A spraying drone's hub is two level plates 50 mm apart, joined by posts; this is the lower one. Datum is the hub's centre, x sideways. Eight arm clamps stand on it, 79 and 144 mm out along the 45° lines, with M3 threads 17 mm either side of the line; the inner four also have an M4 on it. M3 posts stand at (±112, ±22) and (±32, ±110), a circuit board's M3 spacers at (±40, ±33). Four leg sockets below share M3 posts at (±117.2, ±77), (±117.2, ±39) and (±92.2, ±58). Round each socket a foam seal, 43.6 by 55.6 mm outside and centred on (±104.7, ±58), presses on the plate's underside. A cable gland 27.7 mm across rises through at (-92, -10); a pump lead passes at (92, 10). The housing leaves 254 by 276 mm, but its corners are cut off at 45°, 160 mm from the centre, and its wall juts in to (±52, ±125.4). An arm brings 64 N·m, a leg 57 N·m in a hard landing. Up to 350 g is fine if it's cheap. We need 300 a year.

Everything that meets this plate does so on its flat faces or through plain holes square to it, so it can be a flat sheet cut by laser in one pass, with no tooling. I take 2 mm 7075-T6. Carbon plate would weigh a little over half as much but costs more, and the aluminium plate comes to about 290 g, inside the limit.

The outline is 253 by 250 mm with its corners cut off, which leaves about half a millimetre to the housing at each side, and where its wall juts in fore and aft. The leg seals need the full width: they reach out to the plate's edge. M3 screws get 3.4 mm holes and the four M4 screws 4.5 mm. The gland needs a hole larger than its 27.7 mm corners, so it gets 30 mm, and the pump lead's hole is the same size. Weight comes out where nothing is fastened: a 62 by 52 mm opening under the board, and two 46 by 50 mm windows between the arms, fore and aft. Their corners are rounded at 12 mm, so that the bending from arms and legs meets no sharp notch.

The model, in build123d:

```python
"""Lower plate. z = 0 is its underside, 27 mm below the hub's centre."""

from math import cos, radians, sin
from build123d import *

ARM_Z = 510                     # plane of the arms above the floor
ARM_ANGLES = (45, 135, 225, 315)
FORK_R = 380                    # hub centre to fork centre
M3_CLEAR, M4_CLEAR = 3.4, 4.5
MAIN_L = 300
FORK_ROOT = -55
FORK_BORE_L = 48
PLATE_T, PLATE_GAP = 2, 50
PLATE_FACE = PLATE_GAP / 2 + PLATE_T
LOWER_PLATE = [(126.5, 88.5), (90, 125)]
PLATE_CORNER = 6
LOWER_OPENING = (62, 52)
PLATE_WINDOW = (46, 50)
PLATE_WINDOW_Y = 77
CLAMP_T = 12
MAIN_START = FORK_R + FORK_ROOT + FORK_BORE_L - MAIN_L
CLAMP_RADII = (MAIN_START + CLAMP_T / 2, 144)       # the tube ends on the inner clamp's lip
CLAMP_SCREW = 17
SIDE_POST, END_POST = (112, 22), (32, 110)
BOARD_POST = (40, 33)
GLAND_AT = (-92, -10)
GROMMET_AT = (92, 10)
LEAD_HOLE_D = 30
TRACK, LEG_Y, LEAN = 512, 58, 17
SLEEVE_D = 32
SKID_Z = SLEEVE_D / 2
LEG_SCREWS = [(4, 19), (-21, 0), (4, -19)]
LEG_SPAN = (ARM_Z - PLATE_FACE - SKID_Z) / cos(radians(LEAN))       # skid axis to lower plate, along the leg
LEG_TOP_X = TRACK / 2 - LEG_SPAN * sin(radians(LEAN))


def mirrored(half):
    """A closed outline from its half on the +y side."""
    return [*half, *[(x, -y) for x, y in reversed(half)]]


def quartered(quarter):
    """A closed outline from its first quadrant."""
    return mirrored([*quarter, *[(-x, y) for x, y in reversed(quarter)]])


def corners(x, y):
    return [(x, y), (-x, y), (-x, -y), (x, -y)]


def turned(u, v, angle):
    """The point u along and v beside a line that leaves the origin at this angle."""
    a = radians(angle)
    return u * cos(a) - v * sin(a), u * sin(a) + v * cos(a)


def rounded_outline(points, radius, inset=0):
    clockwise = sum((b[0] - a[0]) * (b[1] + a[1]) for a, b in zip(points, points[1:] + points[:1])) > 0
    with BuildSketch() as outline:
        Polygon(*(points[::-1] if clockwise else points), align=None)
        fillet(outline.vertices(), radius)
        if inset:
            offset(amount=-inset)
    return outline.face()


CLAMP_SCREWS = [turned(r, v, a) for a in ARM_ANGLES for r in CLAMP_RADII for v in (CLAMP_SCREW, -CLAMP_SCREW)]
ROOT_SCREWS = [turned(CLAMP_RADII[0], 0, a) for a in ARM_ANGLES]
LEG_POSTS = [p for dx, dy in LEG_SCREWS for p in corners(LEG_TOP_X + dx, LEG_Y + dy)]
POSTS = corners(*SIDE_POST) + corners(*END_POST) + LEG_POSTS
quarter = LOWER_PLATE
opening = LOWER_OPENING
corner = 2 * PLATE_CORNER
screws = corners(*BOARD_POST)

with BuildPart() as plate:
    with BuildSketch():
        add(rounded_outline(quartered(quarter), PLATE_CORNER))
        RectangleRounded(*opening, corner, mode=Mode.SUBTRACT)
        with Locations(GLAND_AT, GROMMET_AT):
            Circle(LEAD_HOLE_D / 2, mode=Mode.SUBTRACT)
        with Locations((0, PLATE_WINDOW_Y), (0, -PLATE_WINDOW_Y)):
            RectangleRounded(*PLATE_WINDOW, 2 * PLATE_CORNER, mode=Mode.SUBTRACT)
    extrude(amount=PLATE_T)
    with Locations(*CLAMP_SCREWS, *POSTS, *screws):
        Hole(M3_CLEAR / 2)
    with Locations(*ROOT_SCREWS):
        Hole(M4_CLEAR / 2)

result = plate.part
```
